Holds a small servo motor behind a robot's elbow and sets its belt's tension.

- Datum: the motor's nominal axis, on the housing's flat rear face. u points away from the housing's middle, v up on both sides.
- Housing: M5 threads at (-29, 43), (-29, -43) and (11, 43). A second motor sits on the other side of the middle, with these places mirrored.
- Motor: 60 mm square flange, 5 thick, pilot 50, four holes for M4 x 10 on a 70 mm circle. Its pulley passes toward the housing.
- The axis must move 3 mm either way along u.
- A block stands at u = -40; stay within u = 35.
- Belt pull up to 200 N; motor 2.1 kg.
- Two per robot, 80 a year.

The belt is tensioned by moving the motor, so a flat plate on slots replaces a separate idler. It is 68 x 102 mm. Its inner edge at u = -37 just reaches the block when the motor is moved 3 mm inward to slip the belt on.

Three slots take the M5 screws. The two inner ones run out of the edge, and the third is closed. Tight screws hold by friction: three at 5 kN and 0.12 give 1,800 N, well above the belt's 200 N.

Steel 6 mm thick holds the motor's M4 threads: a 10 mm screw through the 5 mm flange has 5 mm left to engage. They are tapped right through, so the same plate turned over serves the mirrored side. The 50.3 mm opening centres the pilot. S235 is laser-cut, then tapped.

The part in CadQuery (millimetres):

```python
"""Motor plate."""

import cadquery as cq

CLEAR = {3: 3.4, 4: 4.5, 5: 5.5, 6: 6.6, 8: 9, 10: 11, 12: 13.5, 16: 17.5, 20: 22}
SMALL_MOTOR = dict(side=60, length=170, pilot=50, pcd=70, screw=4, shaft=14, reach=30, flange=5, plug=17)
MOTOR_PLATE = dict(t=6, inner=37, outer=31, h=102, travel=3, screws=((-29, 43), (-29, -43), (11, 43)))


def make_motor_plate():
    """Carries either of the two mirrored motors, and slides on its slots to tension the belt."""
    motor, m = SMALL_MOTOR, MOTOR_PLATE
    travel, screws = m["travel"], m["screws"]
    return (
        cq.Workplane("XY")
        .moveTo((m["outer"] - m["inner"]) / 2, 0)
        .rect(m["inner"] + m["outer"], m["h"])
        .extrude(m["t"])
        .edges("|Z and <X").fillet(2)
        .edges("|Z and >X and <Y").fillet(20)
        .edges("|Z and >X and >Y").fillet(14)
        .faces(">Z").workplane(origin=(0, 0, 0))
        .circle((motor["pilot"] + 0.3) / 2)
        .cutThruAll()
        .pushPoints([(x - travel, y) for x, y in screws[:2]])
        .slot2D(CLEAR[5] + 4 * travel, CLEAR[5])
        .cutThruAll()
        .pushPoints(screws[2:])
        .slot2D(CLEAR[5] + 2 * travel, CLEAR[5])
        .cutThruAll()
        # The laser's work ends here: what follows is drilled or milled.
        .polarArray(motor["pcd"] / 2, 45, 360, 4)
        .circle(motor["screw"] / 2)
        .cutThruAll()
    )


result = make_motor_plate()
```
